A cross pin in a clamp is driven back and forth between two aluminium fork walls, and something at each end has to guide it there.

The pin is 5.97 mm in diameter. Each wall is 9.5 mm thick, anodised, with a slot 10.5 mm high and 45 long whose corners have a 3 mm radius. The pin travels 30 mm, centred in the slot, and may overrun by 1 mm at each end. A plate covers the slot outside; a jaw runs 0.1 mm off the wall inside.

Allow for a side load of 2,400 N on one guide, square to the travel, at speeds around 320 mm/s. Grease is renewed now and then, and press dirt gets in. Two per clamp, so 600 a year.

Aluminium walls decide the shape. A round roller would press on them along a line, so this guide slides on two flats.

It starts as a 13 mm round, which just uses the slot's length: 30 + 13 + 2 mm of overrun makes 45. Flats 10.4 mm apart leave 0.1 mm of play in the slot. Each flat is 7.8 mm long and 9.3 wide, about 72 mm², so 2,400 N presses with 33 MPa. The ends stay round, which clears the slot's corner radii and keeps the part a simple turned one.

The length of 9.3 mm leaves 0.2 mm within the wall, so the cover plate cannot clamp it.

100Cr6 is turned, milled on the two flats and hardened; then the flats and the 6 mm bore are ground. The bore has 0.03 mm of play on the pin, so the guide can settle flat on its track.

CAD program (build123d, mm):

```python
"""Slider."""

from build123d import *

SMALL_LEAD = 0.3  # chamfer on the round edges, outside and at the bore
SIDE_PLAY = 0.1
WIDTH = 44
GAP = 25
CAM_PIN_D = 6
SLIDER_D = 13
TRACK_W = 10.5
SLIDER_PLAY = 0.1
WALL_T = (WIDTH - GAP) / 2
SLIDER_L = WALL_T - 2 * SIDE_PLAY


def bush(d, length):
    with BuildPart() as part:
        Cylinder(d / 2, length)
        Hole(CAM_PIN_D / 2)
        chamfer(part.edges().filter_by(GeomType.CIRCLE), SMALL_LEAD)
    return part.part


with BuildPart() as slider:
    add(bush(SLIDER_D, SLIDER_L))
    Box(2 * SLIDER_D, TRACK_W - SLIDER_PLAY, 2 * SLIDER_L, mode=Mode.INTERSECT)

result = slider.part
```
